Four posts hold the motor pod of an underwater thruster inside its ring of mounting bars, in the propeller's inflow. Taking the floor of the pod's socket as zero, the socket is 5.05 mm wide and 6 mm deep with an M4 x 0.5 thread 5.25 mm deep below it; the bar's seat, a 5.1 mm recess with a 3.4 mm hole, is at 27.5 mm, its metal is 1.5 mm thick there, and a 4 mm high M3 lock nut sits on top, with the vehicle's mounting face 0.5 mm above the nut. A knock on the running pod puts 133 N sideways on the post's outer end, 21 mm from the pod's surface. They work in seawater, and 4,000 are needed a year.

The side load decides the rod: 133 × 21 = 2,793 N mm on a 5 mm section gives about 227 MPa. Cold-drawn 316 has about 400 MPa of proof strength and stands seawater, so I keep the drawn surface and turn only the ends.

The full 5 mm shank runs 6 mm into the pod's socket, where retaining compound fills the 0.05 mm of clearance. The bending ends there and does not reach the 4.5 mm threaded foot. A 1 mm relief under the shank lets it seat on the socket's floor.

At the other end a shoulder sits in the bar's recess. The M3 stud is 5.5 mm long: 1.5 mm through the bar and 4 mm through the nut, so it fills the nylon ring and stays below the mounting face. Passivating finishes it.

The model, in CadQuery:

```python
"""Standoff."""

import cadquery as cq

edge_break = 0.2
lead_in = 0.5
nozzle_d = 88
bar_socket_depth = 0.5
standoff_d = 5
standoff_socket_depth = 6
foot_thread_d, foot_thread_pitch, foot_l, foot_relief_w = 4, 0.5, 4.5, 1
stud_thread_d, stud_l = 3, 5.5  # through the nut's nylon ring, and under the bar's mounting face
pod_d = 46


def relief_d(thread_d, pitch):
    return round(thread_d - 1.5 * pitch, 1)


standoff_foot_r = pod_d / 2 - standoff_socket_depth
standoff_l = nozzle_d / 2 + bar_socket_depth - standoff_foot_r

standoff = (
    cq.Workplane("XY")
    .circle(standoff_d / 2)
    .extrude(standoff_l)
    .edges("%CIRCLE")
    .chamfer(edge_break)
    .faces(">Z")
    .workplane()
    .circle(stud_thread_d / 2)
    .extrude(stud_l)
    .faces(">Z")
    .edges()
    .chamfer(0.35)
    .faces("<Z")
    .workplane()
    .circle(relief_d(foot_thread_d, foot_thread_pitch) / 2)
    .extrude(foot_relief_w)
    .faces("<Z")
    .workplane()
    .circle(foot_thread_d / 2)
    .extrude(foot_l - foot_relief_w)
    .faces("<Z")
    .edges()
    .chamfer(lead_in)
)

result = standoff
```
